A robot's torso is a box 280 mm wide and 136 deep, open at the top. A half-round cap closes it, in two identical halves that meet at the middle, the second turned half round about the vertical. You design the half.

Take the origin at the middle of the box, level with its top edge; x runs outward along the cap's axis.

A shoulder boss of 40 mm diameter turns on that axis and passes out through the end at x = 140. An M3 clamp bolt crosses it there and turns with it; the bolt's end reaches 22.5 mm from the axis. The box has a matching half-round cut-out of 47 mm diameter below it. Two vertical M3 threads open upward at x = 132, y = ±30, z = 0. Between x = 45 and 127 a motor unit fills the space up to z = 40 and y = ±25.

The cap is seen from all sides, carries no load but a resting hand, and must lift off for service with a hex key. Ten halves a year.

With no load and ten a year, this is a PLA print in light grey. It stands on its end wall, so the layers run round the cap and the curved face needs no support.

The outside radius is 68 mm, to match the 136 mm box. The wall is 2.4 mm and the end wall 3 mm, with a half hole of 47 mm that leaves 3.5 mm round the turning boss and 1 mm past the end of its clamp bolt.

At the middle seam a rib 7 mm high stiffens the edge and gives the glue a face. Its inner side slopes at 45°, so it prints without support. One 3 mm peg and one socket on the rib line up the two halves; because they sit on opposite sides, the same print fits itself.

Two columns, 10 mm square, rise from the threads at y = ±30. Each is bored from above, so the M3 head seats 4 mm over the box and a long hex key reaches it.

The part in CadQuery (millimetres):

```python
"""Cap half. From the middle seam at x = 0 to its end wall."""

import math
import cadquery as cq

CLEAR = {2: 2.3, 2.2: 2.6, 3: 3.4, 4: 4.5, 5: 5.5, 6: 6.6, 10: 11}  # clearance holes
TORSO_W = 280
PANEL_T = 3
TORSO_DEPTH = 136
INNER_W = TORSO_W - 2 * PANEL_T
TAB_PLAY = 0.2  # of a tenon or peg that is glued in
NECK_HOLE = 47
CAP_WALL, CAP_RIB, CAP_BAND, CAP_LINE = 2.4, 7, 7, 0.5
CAP_PEG, CAP_PEG_CIRCLE = 3, 126.6
BLOCK = 10
BLOCK_X = INNER_W / 2 - BLOCK / 2
CAP_SCREW_Y = 30
CAP_SEAT = 4

out, room, end = TORSO_DEPTH / 2, TORSO_DEPTH / 2 - CAP_WALL, INNER_W / 2
line_x = TORSO_W / 2 - CAP_BAND

cap = (
    cq.Workplane("XY")
    .polyline([
        (0, room - CAP_RIB), (CAP_WALL, room - CAP_RIB), (CAP_WALL + CAP_RIB, room), (end, room), (end, NECK_HOLE / 2),
        (TORSO_W / 2, NECK_HOLE / 2), (TORSO_W / 2, out - 1), (TORSO_W / 2 - 1, out),
        (line_x + CAP_LINE, out), (line_x + CAP_LINE, out - CAP_LINE),
        (line_x - CAP_LINE, out - CAP_LINE), (line_x - CAP_LINE, out), (0, out),
    ])
    .close()
    .revolve(180, (0, 0, 0), (1, 0, 0))
)

block_plane = cq.Workplane("YZ", origin=(end - BLOCK, 0, 0))
blocks = (
    block_plane
    .pushPoints([(-CAP_SCREW_Y, out / 2), (CAP_SCREW_Y, out / 2)])
    .rect(BLOCK, out)
    .extrude(BLOCK + 1)
    .intersect(cq.Workplane("YZ", origin=(end - BLOCK, 0, 0)).circle(out - 1).extrude(BLOCK + 1))
)
cap = (
    cap.union(blocks)
    .copyWorkplane(cq.Workplane("XY", origin=(BLOCK_X, 0, out)))
    .pushPoints([(0, -CAP_SCREW_Y), (0, CAP_SCREW_Y)])
    .cboreHole(CLEAR[3], 2 * 3.2, out - CAP_SEAT)
)

# each half's peg enters the other's socket
y = CAP_PEG_CIRCLE / 2 * math.cos(math.radians(10))
z = CAP_PEG_CIRCLE / 2 * math.sin(math.radians(10))
peg = cq.Workplane("YZ").center(y, z).circle(CAP_PEG / 2).extrude(0.5 - CAP_PEG)
socket = cq.Workplane("YZ").center(-y, z).circle((CAP_PEG + TAB_PLAY) / 2).extrude(CAP_PEG)

result = cap.union(peg).cut(socket)
```
